Each nozzle of a die spray head blows through a horn that guides air and mist towards the die. There are 42 on a head, so we need 2,100 a year, and they hang on a robot's wrist.

At its narrow end the horn sits on the nozzle's flat face, 22 mm across and taken as z = 0. A spigot of 9.9 mm diameter stands out 4 mm from it, with the jet in its middle. At its wide end the horn carries a straight aluminium collar, 90 mm outside, 1.2 mm thick and 74 mm long. Horn and collar together must end before z = 290.

Someone may lean on the collar's rim with 100 N. Expect heat and wet release agent.

Weight counts 42 times, so the horn is a thin shell, spun from 1.2 mm 5052 sheet over one mandrel. It weighs about 0.11 kg. The alloy forms well and can be welded to nozzle and collar.

The cone opens at 10° a side from 22 mm inside to 87.6 mm over 186 mm, so its mouth matches the collar's wall. With the collar it ends at z = 261.

The narrow end decides the strength. A push of 100 N at the rim, 260 mm away, bends it with 26 N m. At 22 mm inside diameter the shell sees about 53 MPa, which matters because welding softens the sheet there. The floor is flat, with a 10 mm hole that drops over the spigot, and meets the cone in a 3 mm inside radius. Hard anodising follows the welding.

The part in CadQuery (millimetres):

```python
"""Horn. Here z = 0 is the inside of its floor, 1.2 mm above the nozzle's flat face."""

from math import atan2, pi, tan
import cadquery as cq

HORN_WALL = 1.2
HORN_BEND = 3
HORN_HOLE = 10
HORN_THROAT = 22
HORN_D = 90
HORN_LONG = 186


def make_horn():
    mouth = HORN_D - 2 * HORN_WALL
    lean = atan2((mouth - HORN_THROAT) / 2, HORN_LONG)
    outer_bend = (HORN_THROAT / 2 + HORN_WALL * tan(pi / 4 - lean / 2), -HORN_WALL)
    inner_bend = (HORN_THROAT / 2, 0)
    outline = [
        (HORN_HOLE / 2, -HORN_WALL),
        outer_bend,
        (HORN_D / 2, HORN_LONG),
        (mouth / 2, HORN_LONG),
        inner_bend,
        (HORN_HOLE / 2, 0),
    ]
    profile = (
        cq.Sketch()
        .polygon([*outline, outline[0]])
        .vertices(cq.selectors.NearestToPointSelector((*outer_bend, 0)))
        .fillet(HORN_BEND + HORN_WALL)
        .reset()
        .vertices(cq.selectors.NearestToPointSelector((*inner_bend, 0)))
        .fillet(HORN_BEND)
        .reset()
    )
    return cq.Workplane("XZ").placeSketch(profile).revolve(360, (0, 0, 0), (0, 1, 0))


result = make_horn()
```
